Design the link that turns a robot's forearm through a right angle from its elbow drive, for 1,000 arms a year, used indoors at IP54. With the drive face's centre as datum and z toward the drive, the forearm face looks along x, centred at x = 112, z = −98 mm; the drive brings a 103.9 × 8 mm spigot, twelve M5 × 16 screws on a 120 mm circle through a 7 mm flange and a 4 mm pin at x = 60 mm, 15° from a screw, and the forearm a 111.9 × 5 mm spigot, twelve M5 × 16 on a 128 mm circle through 8 mm and a 4 mm pin at radius 64 mm, 15° from the lowest screw toward y. The drive's housing, which turns 0.6 mm clear of the drive face, is 146 mm across, and the forearm's flange 140 mm. Each face carries up to 650 N m, as twist at the drive and bending at the forearm, with wires and a plug pair inside.

Two flanges at right angles with a hollow between them call for a casting. I choose A356 in a gravity die with a sand core, then mill both faces and seats.

The body is Ø140 with a 5 mm wall, bent at a mean radius of 78 mm. Bending by 650 N m gives 650,000 × 70 / 4.84 million = 9.4 MPa in a straight tube. So tight a bend also ovals under load: with h = 5 × 78 / 67.5² = 0.086, the factor for a pipe bend between two flanges is about 1.95 / h^⅓ = 4.4, which makes 41 MPa. A356 treated to T6 yields at about 180 MPa, so the wall is thick enough. That leaves a Ø130 room for the plug pair, entered through openings of 100 and 108 mm.

The flanges are 16 mm thick. The M5 holes end 12.1 mm down, so they stay blind; with sealant on both faces at assembly, the inside stays sealed. The bores are 104 and 112 mm, each 1 mm deeper than its spigot, so the flat faces seat first.

Toward the drive the skin flares smoothly to 145 mm. A small zero mark on that rim shows the joint's reference position.

The part in build123d (millimetres):

```python
"""Elbow bend."""

import math
from dataclasses import dataclass
from typing import NamedTuple
from build123d import *

class Screws(NamedTuple):
    """A circle of n places for socket screws M m x length; the first stands at the angle start. only: the places that are taken, if not all."""
    pcd: float
    n: int
    m: float
    length: float
    start: float = 0
    only: tuple = ()

    def angles(self):
        return [self.start + 360 * k / self.n for k in self.only or range(self.n)]

    def spots(self):
        return [polar(self.pcd / 2, angle) for angle in self.angles()]


class Seat(NamedTuple):
    """A face that a flange is screwed to: pilot bore, tapped circles, their depth, and the dowel's radius and angle."""
    pilot: float
    pilot_depth: float
    circles: tuple = ()
    thread: float = 0
    dowel: tuple = ()


def polar(r, angle, *z):
    return (r * math.cos(math.radians(angle)), r * math.sin(math.radians(angle)), *z)


WRIST_OFFSET = 166
PITCH = {2: 0.4, 2.5: 0.45, 3: 0.5, 4: 0.7, 5: 0.8, 6: 1, 8: 1.25, 10: 1.5, 12: 1.75}
SINK = 0.5  # a counterbore is this much deeper than its head, and twice this wider
DOWEL_D = 4
DOWEL_IN = 6
DOWEL_TIGHT = 3.98
LEAD_IN, EDGE_BREAK = 0.5, 0.3  # chamfer on seats, spigots and cast rims; on other cut edges that a hand meets
CORE_R = 3  # inside corners of the castings
TUBE_TIGHT = 0.03
MARK_D, MARK_L, MARK_DEEP = 2, 3, 0.7  # zero marks at the seams
SEAL_W = 4
BEARING_W, BEARING_BOSS, WAVE_H = 7, 3, 1.5  # shaft bearings, the wall round them, the fitted height of their wave washer
WAVE_W, WAVE_PLAY = 3, 0.5  # the washer's strip, and its play in the bearing's seat
CAM_RELIEF, COLLAR_RELIEF = 0.5, 1  # the front plate stands back from the wave generator, and from the rotor's collar
STOP_T = 0.85
STOP_LAND = 1.3
CAP_CORD, SQUEEZE = 2, 0.8  # the cap's O-ring, and the share of the cord that its gland leaves
REGISTER = 2
MOUNT_PLACES, CARRIER_PLACES, LUG_PLACES = (1, 2, 3, 5, 6, 8, 9, 10), (0, 4, 7, 11), (2, 6, 9, 10)  # of twelve; uneven, so that all fits one way only
SHIM_T = 0.15  # friction shim under the flexspline's boss
WINDING_RIM = 3
CAM_WEB = 5
RING_T = 1.5
RING_GAP = 1
RING_CUP = 4
HEAD_T, HEAD_W, HEAD_SINK, TAIL_W, TAIL_LIP = 3, 13, 1.5, 4, 1  # read head and tail bearing in the encoder plate
ENCODER_SCREW = (2, 6)
SHEET_T = 2
SPACER_H = 4
BOARD_SCREW = (3, 16)


@dataclass(eq=False)
class Size:
    """One size of joint module. Its axis is z, from the seam at z = 0 toward the cap; the branch points along +x."""
    name: str
    d: float  # housing
    front: float  # seam to the branch's axis
    back: float  # branch's axis to the cap
    branch: float  # joint's axis to the branch's face
    blend: float
    wall: float
    mouth: float
    seat: Seat  # on the branch
    seat_t: float
    tip_screws: Screws | None  # from inside the branch into an arm tube
    ring_d: float  # cap ring
    ring_h: float
    cap_d: float
    cap_screws: Screws
    o_ring: float  # free bore; it is stretched on
    ledge_t: float  # the housing's ledge, which the drive unit is screwed to
    mount_screws: Screws
    lug_w: float  # lugs for the heat plate and the board
    flange_d: float  # output flange
    flange_t: float
    spigot: tuple  # diameter, length
    flange_screws: Screws
    dowel: tuple
    hub_screws: Screws
    roller: tuple  # crossed roller bearing: outside, pitch circle, width, roller
    roller_flange: float  # on its outer ring, for the gear screws
    gear: int  # strain wave size: pitch circle in tenths of an inch
    ratio: int
    spline: tuple  # circular spline: outside, width
    boss: tuple  # flexspline's boss: outside, thickness
    case: tuple  # gear case: bore, length
    clamp_t: float
    flex_screws: Screws
    gear_screws: Screws
    cam_screws: Screws
    plate_d: float  # front plate
    plate_t: float
    tube: tuple  # cable tube: outside, wall
    tail_d: float  # its bearing
    shaft_d: float
    bearing_d: float
    wave: tuple  # its wave washer: thickness, waves, free height
    seal: tuple  # shaft seal: track, outside
    tube_seal_d: float
    motor: tuple  # stator outside, stator bore, rotor bore, stack, end winding
    carrier_wall: float
    carrier_t: float
    floor_t: float
    lead_slot: float  # way out for the motor's leads
    carrier_screw: tuple
    brake: tuple  # outside, height
    brake_screws: Screws
    pillars: Screws
    board_d: float
    pad: tuple  # gap pad between the bridge and the heat plate; the board presses 0.5 into it
    pad_y: float
    motor_nm: float
    brake_nm: float
    rated: float  # N m at the joint: within the motor's torque at 80% and the gear's limit for the mean load
    peak: float  # the gear's limit at start and stop
    speed: float
    key_start: float | None = None  # where the gear overhangs the flange screws, holes through it let the key in
    tube_tight: float = TUBE_TIGHT  # more in an aluminium flange, whose seat widens as it warms

    def __post_init__(self):
        self.length = self.front + self.back
        self.branch_d = self.d - 1
        self.cup_d = 2.54 * self.gear
        self.tube_bore = self.tube[0] - 2 * self.tube[1]
        self.stator_d, self.gap_d, self.rotor_bore, self.stack, self.winding = self.motor
        self.carrier_d = self.stator_d + 2 * self.carrier_wall
        self.coil_room = (self.bearing_d + 2 * BEARING_BOSS, self.stator_d - 2 * WINDING_RIM + 2)
        self.ledge_bore = self.carrier_d + 1
        self.plate_h = CAM_RELIEF + SEAL_W + WAVE_H + BEARING_W
        self.plate_boss = self.plate_h - COLLAR_RELIEF
        self.wave_d = self.bearing_d - WAVE_PLAY
        self.wave_bore = self.wave_d - 2 * WAVE_W
        self.flats, self.head_d = self.shaft_d - 2, self.shaft_d + 2 * HEAD_W
        self.cap_spigot = self.mouth - 0.5
        self.gland_d = self.cap_spigot + 2 * SQUEEZE * CAP_CORD
        self.carrier_screws = Screws(self.mount_screws.pcd, self.mount_screws.n, *self.carrier_screw, self.mount_screws.start, CARRIER_PLACES)
        self.ring_screws, self.head_screws = Screws(self.cam_screws.pcd, 3, *ENCODER_SCREW, 90), Screws(self.head_d - 5, 3, *ENCODER_SCREW, 90)
        self.board_screws = Screws(self.board_d - 8, 12, *BOARD_SCREW, 0, LUG_PLACES)
        self.key_holes = [] if self.key_start is None else self.flange_screws._replace(start=self.key_start).spots()
        # stations along the axis
        self.z_roller = self.flange_t - 1
        self.z_flex = self.z_roller + self.roller[2] - 1 + SHIM_T
        self.z_case = self.z_roller + self.roller[2] + self.roller_flange
        self.z_spline = self.z_case + self.case[1]
        self.z_plate = self.z_spline + self.spline[1]
        self.z_shaft = self.z_plate - 0.5 - REGISTER
        self.z_tube_seal = self.z_shaft - CAM_WEB - self.cam_screws.m - SINK
        self.z_bearing = self.z_plate + self.plate_h - BEARING_W
        self.z_carrier = self.z_plate + self.plate_t
        self.z_ledge = self.z_carrier + self.carrier_t
        self.z_mount = self.z_ledge + self.ledge_t
        self.z_stack = max(self.z_carrier + REGISTER, self.z_plate + self.plate_h + 1) + 0.5
        self.z_floor = self.z_stack + self.stack + self.winding + 1
        self.z_brake = self.z_floor + self.floor_t
        self.z_rear = self.z_brake - BEARING_W
        self.z_stop = self.z_brake - STOP_LAND - STOP_T
        self.z_ring = self.z_brake + self.brake[1] + RING_GAP
        self.z_tail = self.z_ring - RING_CUP
        self.z_head = self.z_ring + RING_T + RING_GAP
        self.z_encoder = self.z_head + HEAD_T - HEAD_SINK
        self.z_tube = (2 - self.spigot[1], self.z_head + HEAD_T + TAIL_W)
        self.z_heat = self.z_tube[1] + TAIL_LIP + 1
        self.z_board = self.z_heat + SHEET_T + SPACER_H


SHOULDER = Size(
    "Shoulder", d=184, front=115, back=104, branch=106, blend=14, ring_d=189, ring_h=9, cap_d=152, cap_screws=Screws(174, 4, 3, 8, 50),
    wall=6, mouth=164, o_ring=160, seat=Seat(140, 12, (Screws(162, 16, 6, 20),), 14, (81, 11.25)), seat_t=20, tip_screws=None,
    ledge_t=14, mount_screws=Screws(141, 12, 10, 35, 15, MOUNT_PLACES), lug_w=16,
    flange_d=172, flange_t=8, spigot=(140, 11), flange_screws=Screws(162, 16, 6, 20), dowel=(81, 11.25), hub_screws=Screws(90, 8, 10, 20, 22.5),
    roller=(150, 123, 28, 11), roller_flange=12, gear=45, ratio=160, spline=(155, 19), boss=(72, 5), case=(122, 18), clamp_t=4,
    flex_screws=Screws(54, 8, 12, 25), gear_screws=Screws(140, 12, 8, 55), cam_screws=Screws(38, 6, 4, 12),
    plate_d=156, plate_t=16, tube=(30, 1.5), tail_d=37, shaft_d=50, bearing_d=65, wave=(0.6, 4, 3.4), seal=(45, 52), tube_seal_d=47, motor=(115, 87, 72, 50, 6.5),
    carrier_wall=4, carrier_t=6, floor_t=7, lead_slot=20, carrier_screw=(6, 16), brake=(102, 19), brake_screws=Screws(91, 3, 4, 20, 105),
    pillars=Screws(112, 4, 3, 8, 60), board_d=160, pad=(44, 28, 4.5), pad_y=-42, motor_nm=8.2, brake_nm=8, rated=815, peak=1147, speed=120)
ELBOW = Size(
    "Elbow", d=146, front=95, back=84, branch=86, blend=12, ring_d=149, ring_h=7, cap_d=125, cap_screws=Screws(137, 4, 3, 8, 65),
    wall=5, mouth=128, o_ring=125, seat=Seat(96, 6, dowel=(56, 0)), seat_t=12, tip_screws=Screws(112, 8, 8, 25, 22.5),
    ledge_t=12, mount_screws=Screws(115, 12, 6, 30, 15, MOUNT_PLACES), lug_w=11,
    flange_d=134, flange_t=7, spigot=(104, 8), flange_screws=Screws(120, 12, 5, 16, 15), key_start=5, dowel=(60, 0), hub_screws=Screws(62, 8, 8, 16, 22.5),
    roller=(110, 86, 23, 8), roller_flange=10, gear=40, ratio=160, spline=(132, 17), boss=(64, 4), case=(108, 19), clamp_t=3,
    flex_screws=Screws(48, 8, 10, 20), gear_screws=Screws(120, 12, 6, 50, 25), cam_screws=Screws(32, 6, 3, 12),
    plate_d=133, plate_t=13, tube=(25, 1.5), tail_d=32, shaft_d=40, bearing_d=52, wave=(0.5, 4, 3.1), seal=(38, 47), tube_seal_d=40, motor=(85, 63, 51, 30, 5.5),
    carrier_wall=3.5, carrier_t=6, floor_t=6, lead_slot=12, carrier_screw=(3, 12), brake=(74, 14), brake_screws=Screws(65, 3, 3, 16, 105),
    pillars=Screws(83, 4, 3, 8, 60), board_d=124, pad=(34, 18, 4.5), pad_y=-30, motor_nm=3.1, brake_nm=4, rated=350, peak=647, speed=120)
WRIST = Size(
    "Wrist", d=114, front=73, back=60, branch=65, blend=7, ring_d=116, ring_h=5, cap_d=95, cap_screws=Screws(106, 4, 2.5, 8, 45),
    wall=4.5, mouth=98, o_ring=96, seat=Seat(78, 6, (Screws(94, 12, 4, 12),), 8.2, (45.5, 7.5)), seat_t=13, tip_screws=Screws(88, 8, 5, 20, 22.5),
    ledge_t=5, mount_screws=Screws(87, 12, 5, 16, 15, MOUNT_PLACES), lug_w=9,
    flange_d=102, flange_t=5, spigot=(78, 5), flange_screws=Screws(94, 12, 4, 12), dowel=(45.5, 7.5), hub_screws=Screws(43, 8, 5, 12, 22.5),
    roller=(85, 60, 17, 5), roller_flange=0, gear=25, ratio=100, spline=(85, 10), boss=(40, 3), case=(68, 22), clamp_t=2,
    flex_screws=Screws(30, 8, 6, 16), gear_screws=Screws(75, 12, 4, 45), cam_screws=Screws(23, 4, 2.5, 12),
    plate_d=96, plate_t=8, tube=(17, 0.75), tube_tight=0.05, tail_d=23, shaft_d=30, bearing_d=42, wave=(0.6, 3, 2.9), seal=(28, 35), tube_seal_d=30, motor=(70, 51, 40, 14, 5),
    carrier_wall=3, carrier_t=3.5, floor_t=5, lead_slot=10, carrier_screw=(2.5, 8), brake=(58, 12), brake_screws=Screws(51, 3, 2.5, 12, 105),
    pillars=Screws(67, 4, 3, 8, 60), board_d=96, pad=(34, 14, 4.5), pad_y=-22, motor_nm=1, brake_nm=1, rated=70, peak=157, speed=180)
BEND_D, BEND_R, BEND_OUT = 140, 78, 112
BEND_IN = SHOULDER.branch + SHOULDER.front - ELBOW.front + WRIST.front + WRIST.branch - WRIST_OFFSET
BEND_WALL, BEND_FLANGE = 5, 16
BEND_SEATS = (Seat(ELBOW.spigot[0], 9, (ELBOW.flange_screws,), 10.5, ELBOW.dowel), Seat(112, 6, (Screws(128, 12, 5, 16),), 10.5, (64, 15)))
UP, DOWN = (Align.CENTER, Align.CENTER, Align.MIN), (Align.CENTER, Align.CENTER, Align.MAX)


def drill(face, spots, d, depth):
    """Holes into the face that looks along the z of the location."""
    with Locations(*[face * Pos(*spot) for spot in spots]):
        Cylinder(d / 2, depth, align=DOWN, mode=Mode.SUBTRACT)


def core_depth(m, thread):
    return thread + 2 * PITCH[m]


def tap(face, spots, m, thread):
    drill(face, spots, m, thread)
    drill(face, spots, m - PITCH[m], core_depth(m, thread))


def seat_holes(face, seat):
    for circle in seat.circles:
        tap(face, circle.spots(), circle.m, seat.thread)
    drill(face, [polar(*seat.dowel)], DOWEL_TIGHT, DOWEL_IN)
    drill(face, [polar(*seat.dowel)], DOWEL_D - 0.2, DOWEL_IN + 1)


def countersink(face, spots, d, size=EDGE_BREAK):
    with Locations(*[face * Pos(*spot) for spot in spots]):
        Cone(d / 2, d / 2 + size, size, align=DOWN, mode=Mode.SUBTRACT)


def pilot_bore(face, seat):
    drill(face, [(0, 0)], seat.pilot, seat.pilot_depth)
    countersink(face, [(0, 0)], seat.pilot, LEAD_IN)


def mark_spots(d, angles):
    return [polar(d / 2 + MARK_D / 2 - MARK_DEEP, angle) for angle in angles]


BEND_FACES = (Pos(0, 0, 0), Pos(BEND_OUT, 0, -BEND_IN) * Rot(0, 90, 0))


def bend_body(d, short=0):
    """A quarter turn of round section with its two straight legs, which end short of the faces."""
    drop = BEND_IN - BEND_R
    with BuildPart() as body:
        with BuildSketch(Plane.XY.offset(-drop)):
            Circle(d / 2)
        revolve(axis=Axis((BEND_R, 0, -drop), (0, -1, 0)), revolution_arc=90)
        for face, leg in zip(BEND_FACES, (drop, BEND_OUT - BEND_R)):
            with Locations(face * Pos(0, 0, -leg)):
                Cylinder(d / 2, leg - short, align=UP)
    return body.part


def bend_room():
    with BuildPart() as room:
        add(bend_body(BEND_D - 2 * BEND_WALL, BEND_FLANGE))
        fillet(room.faces().filter_by(GeomType.PLANE).edges(), CORE_R)
    return room.part


def bend_skin(stock=0):
    """The bend flares to the elbow housing's size."""
    drop, rim = BEND_IN - BEND_R, ELBOW.branch_d / 2
    with BuildPart() as skin:
        add(bend_body(BEND_D, -stock))
        split(bisect_by=Plane.XY.offset(-drop), keep=Keep.BOTTOM)
        with BuildSketch(Plane.XZ):
            with BuildLine():
                TangentArc((BEND_D / 2, -drop), (rim, -MARK_L), tangent=(0, 1))
                Polyline((rim, -MARK_L), (rim, stock), (0, stock), (0, -drop), (BEND_D / 2, -drop))
            make_face()
        revolve(axis=Axis.Z)
    return skin.part


with BuildPart() as bend:
    add(bend_skin())
    add(bend_room(), mode=Mode.SUBTRACT)
    for face, seat in zip(BEND_FACES, BEND_SEATS):
        drill(face, [(0, 0)], seat.pilot - 4, BEND_FLANGE)
        pilot_bore(face, seat)
        seat_holes(face, seat)
    drill(BEND_FACES[0], mark_spots(ELBOW.branch_d, (0,)), MARK_D, MARK_L)

result = bend.part
```
